Live and neutral of a UK plug each use one of these pins, which carries 13 A continuously.

- From the plug's face (datum) it stands out 17.7 mm. Its contact end is 6.35 x 4 mm.
- An insulating sleeve, 0.6 mm thick and flush with the contact end, covers it from 3 mm behind the face to 9.2 mm in front.
- A rigid plastic base is moulded round sleeve and pin to 9.5 mm behind the face.
- A copper strip, 0.6 mm thick with a 2.3 mm hole, is fixed to the rear end without solder, its near face 9.7 mm behind the plug's face. The joint may not load the plastic.
- Loads: 100 N outward; 75 N sideways across the thin side, 16.1 mm out.
- 400,000 a year, two to a plug.

The sleeve takes 0.6 mm off every side, so the shank is 5.15 x 2.8 mm, and bending decides whether that is enough. 75 N at 16.1 mm gives 75 x 16.1 x 6 / (5.15 x 2.8²) = 180 MPa at the face. Cold-worked brass yields at about 330 MPa and carries 13 A through this section with ease.

I head the pin from wire: the shank is extruded and flattened, and the contact end is upset to 6.35 x 4 mm and trimmed. The shank runs at one section to the rear shoulder. The tip is chamfered over 1.6 mm to spread the socket's springs.

A notch 1.5 mm long in both edges narrows the shank to 4.2 mm, and the base fills it. It offers about 3.5 mm², so a 100 N pull presses the plastic with 28 MPa. The shoulder stands 0.2 mm proud of the base, and a hollow tail of 2.2 mm is rolled over the strip, metal on metal.

CAD program (CadQuery, mm):

```python
"""Power pin."""

import cadquery as cq

STRIP_T = 0.6
PIN_W, PIN_T, PIN_OUT, PIN_R = 6.35, 4, 17.7, 0.8
EARTH_W = 8
TIP_L, TIP_ANGLE = 1.6, 60
SLEEVE_OUT, SLEEVE_T, SHANK_R = 9.2, 0.6, 0.3
PIN_KEY = (3, 1.5)
PIN_KEY_D = 4.2
TOWER_H = 9.5
TAIL_D = 2.2
TAIL_BORE = 1.3
TAIL_L = 2
RIVET_HOLE = 2.3
SET_HEAD_D = 3.5
PROUD = 0.2  # of each shoulder over the base, so that no plastic is clamped
SHANK = (PIN_W - 2 * SLEEVE_T, PIN_T - 2 * SLEEVE_T)


def rivet_tail(grip, riveted):
    """A hollow tail from a shoulder at z = 0 down. Rolled over, it clamps a strip on that shoulder, metal to metal."""
    tail, hole, head = (d**2 - TAIL_BORE**2 for d in (TAIL_D, RIVET_HOLE, SET_HEAD_D))
    if not riveted:
        return cq.Workplane("XY").circle(TAIL_D / 2).circle(TAIL_BORE / 2).extrude(-TAIL_L)
    set_head = (
        cq.Workplane("XY", origin=(0, 0, -grip))
        .circle(SET_HEAD_D / 2)
        .circle(TAIL_BORE / 2)
        .extrude(-(TAIL_L * tail - grip * hole) / head)
    )
    return (
        cq.Workplane("XY")
        .circle(RIVET_HOLE / 2)
        .circle(TAIL_BORE / 2)
        .extrude(-grip)
        .union(set_head)
    )


def make_power_pin(riveted=True):
    """Live or neutral. Behind its contact end it is thinner by the sleeve."""
    shoulder = -TOWER_H - PROUD

    # Contact end with a chamfered tip
    tip = (
        cq.Workplane("XY", origin=(0, 0, PIN_OUT - TIP_L))
        .rect(PIN_W, PIN_T)
        .extrude(TIP_L, taper=TIP_ANGLE / 2)
    )
    rounded = (
        cq.Workplane("XY")
        .rect(PIN_W, PIN_T)
        .extrude(PIN_OUT)
        .edges("|Z")
        .fillet(PIN_R)
    )
    blade = (
        cq.Workplane("XY", origin=(0, 0, SLEEVE_OUT))
        .rect(PIN_W, PIN_T)
        .extrude(PIN_OUT - TIP_L - SLEEVE_OUT)
        .union(tip)
        .intersect(rounded)
    )

    # Shank inside the sleeve, with its keyed root
    key = (
        cq.Workplane("XY", origin=(0, 0, shoulder + PIN_KEY[0]))
        .circle(EARTH_W)
        .circle(PIN_KEY_D / 2)
        .extrude(PIN_KEY[1])
    )
    shank = (
        cq.Workplane("XY", origin=(0, 0, shoulder))
        .rect(*SHANK)
        .extrude(SLEEVE_OUT - shoulder)
        .edges("|Z")
        .fillet(SHANK_R)
        .cut(key)
    )

    tail = rivet_tail(STRIP_T, riveted).translate((0, 0, shoulder))
    return shank.union(blade).union(tail)


result = make_power_pin()
```
